- Pulls one brake line of a radio-controlled paraglider; a servo turns it.
- Datum: the servo's shaft. The lever starts pointing left, 16° below level, and swings 90° further down.
- The line leaves through a fixed ring 130 mm left of the shaft and 56 mm above it.
- It must take in at least 110 mm of line, to match the other brake.
- Line pull: 20 N at most. The servo stalls at 2.2 N m.
- It mounts on a 24 mm aluminium disc with two M2.5 threads, 9 mm each side of the shaft. The disc's centre boss is 5.5 mm across.
- Near a petrol engine. Twelve a year.

The arm's length comes from the line and the servo. At 88 mm, the hole starts 92 mm from the ring and ends 209 mm from it, so the swing takes in about 116 mm. The most torque is 20 N × 88 mm = 1.76 N m, inside the servo's 2.2.

Plywood, 3 mm thick, is light and strong enough, and twelve a year are simply cut by laser. The outline tapers from a 15 mm radius round the shaft to 6.5 mm at the tip, following the bending moment; the stress stays near 4 MPa. The wide root also covers the whole disc.

The two screws, 18 mm apart, each carry about 98 N from the torque; with its half of the line's pull, the one nearer the tip carries 108 N. On 3 mm of ply that is 14 MPa of bearing pressure, before friction under the heads helps. A 7 mm hole clears the centre boss, and the line has a 3 mm hole. Varnish keeps fuel out of the wood.

The part in CadQuery (millimetres):

```python
"""Left lever."""

from math import asin, cos, degrees, radians, sin
import cadquery as cq

THIN_PLY = 3
HORN_SCREW_R = 9
LEVER_ROOT = 30
LEVER_TIP = 13
LINE_HOLE = 3
LINE_ARM = 88


def sind(angle):
    return sin(radians(angle))


def cosd(angle):
    return cos(radians(angle))


def polar(radius, angle):
    return radius * cosd(angle), radius * sind(angle)


length = LINE_ARM

root, tip = LEVER_ROOT / 2, LEVER_TIP / 2
lean = 90 - degrees(asin((root - tip) / length))
(x0, y0), (x1, y1) = polar(root, lean), polar(tip, lean)

result = (
    cq.Workplane("XY")
    .moveTo(x0, y0)
    .threePointArc((-root, 0), (x0, -y0))
    .lineTo(length + x1, -y1)
    .threePointArc((length + tip, 0), (length + x1, y1))
    .close()
    .extrude(THIN_PLY)
)
result = result.cut(cq.Workplane("XY").circle(3.5).extrude(THIN_PLY))
result = result.cut(
    cq.Workplane("XY")
    .pushPoints([(-HORN_SCREW_R, 0), (HORN_SCREW_R, 0)])
    .circle(1.45)
    .extrude(THIN_PLY)
)
result = result.cut(
    cq.Workplane("XY").center(length, 0).circle(LINE_HOLE / 2).extrude(THIN_PLY)
)
```
